- The outward half of the casing on the left arm of a hip assist belt; a separate painted cover lies over its upper part.
- 500 a year; knocked against door frames, and wet with sweat.
- Datum: hinge middle; x outward, y forward, z down.
- Steel core inside: outer face at x 2.5 ahead of y −55. Behind that it turns along the slide and carries a slide block on its outer face, 60 long, 28 high and 6.2 thick, with its long outer edges bevelled 5.2 x 3. The block runs on a steel rail that comes in through this half's open rear end. A hinge yoke lies on the core, out to x 7.
- The inner shell's screws, 2.2 x 9.5 mm thread-forming, have their heads seated at x −2, at (y, z) (−49, −21), (−49, −7) and (−3, −20.6). The first two pass through the core. At the third the inner shell's post ends at x −0.5.
- Cover: 1.3 mm thick, with 2.1 mm pegs at (−32, −15) and (6, −16) that reach in to x 9.
- Hinge knuckle: radius 10.4, y ±13, front end 7.5 degrees up; a square foot on its outward side reaches up to z −10.9 and out to x 12.6 with the hinge swung fully out. It must turn freely from there, down and inward through 184 degrees.
- The rear part slides 45 mm through a housing opening, 32 degrees forward of x, whose mouth is at (−38, −73.8) when pushed in. It must stay in the opening.

The core takes the drive's loads, so this half only keeps out knocks and sweat and holds the screws. I mould it in PC-ABS, 1.6 mm thick.

The screws form their own threads in 5 mm bosses with 1.8 mm pilots, which saves inserts. Seated at x −2, their tips reach x 7.5, and the pilots go on to 8.1 so that no tip bottoms. The two rear bosses stand on the core and clamp it between the shells. The third is longer and meets the inner shell's post.

Except on the underside, the skin lies 1.4 mm inside the arm's finished surface. That is the cover's 1.3 mm and 0.1 mm for adhesive. Two 2.4 mm holes take its pegs with enough play for paint and shrinkage.

At the hinge a notch leaves 0.4 mm beside the knuckle, and the shell ends at the front of that notch. At the rear it reaches 48 mm into the housing, so at full travel 3 mm still fills the opening.

The part in FreeCAD (millimetres):

```python
"""Left arm outer shell."""

import math

import FreeCAD as App
import Part
from FreeCAD import Vector

SLIDE_ANGLE = 32
HINGE_AT, HINGE_TILT = (144, 140, 9.5), 7.5  # middle of the knuckle with the arm pushed in, in the housing's frame, which starts at the middle of its back
ARM_WALL = 1.6
COVER_WALL = 1.3
COVER_GAP = 0.1
DRAFT = 1.5
UNDER = COVER_WALL + COVER_GAP  # a black shell lies so far under its silver cover
LINING = UNDER + ARM_WALL
SLOPE = math.tan(math.radians(SLIDE_ANGLE))
ARM = {
    "out": [(-120, 8.2 - 51.5 / SLOPE, 0), (-68.5, 8.2, 11), (-25, 14, 16), (40, 11, 0)],
    "seam": [(-120, -4.5 - 59 / SLOPE, 0), (-61, -4.5, 9), (-5, 0, 15), (40, 0.5, 0)],
    "in": [(-120, -13 - 63.2 / SLOPE, 0), (-56.8, -13, 8), (-15, -10.5, 15), (40, -10.5, 0)],
    "top": [(-120, -34.5, 0), (-54, -34.5, 10), (5, -26, 15), (40, -21, 0)],
    "bottom": [(-120, 6.5, 0), (-37, 6.5, 9), (-21, 13.5, 6), (10, 9.5, 6), (40, 6, 0)],
}
ARMS = {"in": ARM, "out": {**ARM, "bottom": [(y, z + UNDER * (y < 0), blend) for y, z, blend in ARM["bottom"]]}}
ARM_FULL = {"out": (2.7, 2.7), "in": (3.2, 3)}
ARM_START, ARM_DOME, ARM_TIP, ARM_TIP_AT = -122, 8, 29, (1, -6)


def along(track, place):
    """A track's value: straight runs, blended at the corners."""
    slopes = [(b[1] - a[1]) / (b[0] - a[0]) for a, b in zip(track, track[1:])]
    value = track[0][1] + slopes[0] * (place - track[0][0])
    for (corner, _, blend), before, after in zip(track[1:], slopes, slopes[1:]):
        past = place - corner
        value += (after - before) * (past if past > blend else max(past + blend, 0) ** 2 / (4 * blend))
    return value


def row(tracks, place, inset):
    """The section at one place, drawn in by inset."""
    def moved(name, by):
        slope = (along(tracks[name], place + 2) - along(tracks[name], place - 2)) / 4
        return along(tracks[name], place) + by * math.hypot(1, slope)
    inward = inset * math.copysign(1, tracks["in"][0][1] - tracks["out"][0][1])
    return {"out": moved("out", inward), "seam": moved("seam", 0), "in": moved("in", -inward), "top": moved("top", inset), "bottom": moved("bottom", -inset)}


def half_section(y, size, half, full, past):
    """One half of a section, leaning in from the seam by the draft; it runs on past the seam if asked."""
    depth, middle = size[half] - size["seam"], (size["top"] + size["bottom"]) / 2
    seam, poles = size["seam"] - past * math.copysign(1, depth), []
    for rim, power in zip((size["top"], size["bottom"]), full):
        waist = 2 ** (-1 / power)
        near = 1.4 * waist - 0.69
        corner = (6 * waist - 1 - near) / 4
        lean = min(math.tan(math.radians(DRAFT)) * abs(depth / (rim - middle)), 0.1)
        quarter = [(size["seam"] + u * depth, middle + (rim - middle) * v * (1 - lean * u)) for u, v in ((near, 1), (corner, corner), (1, near))]
        poles.append([(seam, rim), *quarter])
    poles = [Vector(x, y, z) for x, z in (*poles[0], (size[half], middle), *poles[1][::-1])]
    curve = Part.BSplineCurve()
    curve.buildFromPolesMultsKnots(poles, [4, 1, 1, 1, 1, 1, 4], [0, 1, 2, 3, 4, 5, 6], False, 3)
    return Part.Wire([curve.toShape(), Part.makeLine(poles[-1], poles[0])])


def arm_rows(tracks, inset, start):
    """Sections of the arm at even steps along its skin, closed by a dome at the tip."""
    fine = []
    for k in range(400):
        y = start + (ARM_DOME - start) * k / 400
        fine.append((y, row(tracks, y, inset)))
    for k in range(161):
        turn = math.radians(k / 2)
        y = ARM_DOME + (ARM_TIP - inset - ARM_DOME) * math.sin(turn)
        size = {}
        for name, value in row(tracks, y, inset).items():
            tip = ARM_TIP_AT[name in ("top", "bottom")]
            size[name] = tip + (value - tip) * math.cos(turn)
        fine.append((y, size))
    run = [0]
    for a, b in zip(fine, fine[1:]):
        step = math.hypot(b[0] - a[0], b[1]["seam"] - a[1]["seam"], b[1]["top"] - a[1]["top"])
        run.append(run[-1] + step)
    return [fine[min(range(len(run)), key=lambda i: abs(run[i] - run[-1] * k / 40))] for k in range(41)]


def arm_skin(half, inset=0, past=0, start=ARM_START):
    """The outer or inner half of the left arm as a solid, about the middle of its knuckle."""
    sections = [half_section(y, size, half, ARM_FULL[half], past) for y, size in arm_rows(ARMS[half], inset, start)]
    return Part.makeLoft(sections, True, False, False, 8)


def slide_plane(place, across=0, z=0):
    """In the frame: x runs out along the left slide, y toward the wearer."""
    turn = App.Placement(Vector(0, 0, 0), App.Rotation(Vector(0, 0, 1), SLIDE_ANGLE))
    return turn * App.Placement(Vector(place, across, z), App.Rotation())


def rod(d, start, end, draft):
    """A round solid from start to end that narrows by the draft."""
    run = Vector(*end) - Vector(*start)
    return Part.makeCone(d / 2, d / 2 - run.Length * math.tan(math.radians(draft)), run.Length, Vector(*start), run)


def slab(x, y, z):
    """A block between three pairs of limits."""
    return Part.makeBox(x[1] - x[0], y[1] - y[0], z[1] - z[0], Vector(x[0], y[0], z[0]))


WALL_PILOT = 1.8  # for 2.2 thread-forming screws
ARM_FRAME = App.Placement(Vector(*HINGE_AT), App.Rotation()).inverse()  # the frame as the pushed-in left arm sees it
TILT = App.Placement(Vector(0, 0, 0), App.Rotation(Vector(1, 0, 0), -HINGE_TILT))
ARM_END = 77  # along the slide, inside the housing
NOTCH_HALF = 13.4
NOTCH_FLOOR = -11.5
CORE_THICK = 3
CORE_X = -0.5
ARM_SCREWS = [(-49, -21), (-49, -7), (-3, -20.6)]
ARM_BOSS = 5
ARM_PEGS = [(-32, -15), (6, -16)]
LUGS = ((-20, -14), (14.6, 18.6))


def notch():
    return slab((-30, 30), (-NOTCH_HALF, NOTCH_HALF), (NOTCH_FLOOR, 30)).transformed(TILT.toMatrix())


def behind_arm(place=ARM_END):
    return slab((-120, 0), (-150, 150), (-70, 70)).transformed((ARM_FRAME * slide_plane(place)).toMatrix())


def arm_peg_holes():
    return [rod(2.4, (7, y, z), (16, y, z), -1) for y, z in ARM_PEGS]


def boss_foot(y):
    """Where a boss ends: on the core, or on its post."""
    return CORE_X + CORE_THICK if y < LUGS[0][0] else CORE_X


def make_left_arm_outer():
    room = arm_skin("out", LINING, 2, ARM_START - 2)
    room = room.cut([rod(ARM_BOSS, (boss_foot(y), y, z), (18, y, z), -1) for y, z in ARM_SCREWS])

    shell = arm_skin("out", UNDER)
    shell = shell.fuse([rod(ARM_BOSS, (boss_foot(y), y, z), (4, y, z), -1) for y, z in ARM_SCREWS if y > LUGS[0][0]])
    shell = shell.cut(room)
    shell = shell.cut([notch(), behind_arm(), slab((-30, 30), (NOTCH_HALF - 1, 40), (-40, 40)).transformed(TILT.toMatrix())])
    shell = shell.cut([rod(WALL_PILOT, (-1, y, z), (8.1, y, z), 0.5) for y, z in ARM_SCREWS] + arm_peg_holes())
    return shell.removeSplitter()


result = make_left_arm_outer()
Part.show(result)
```
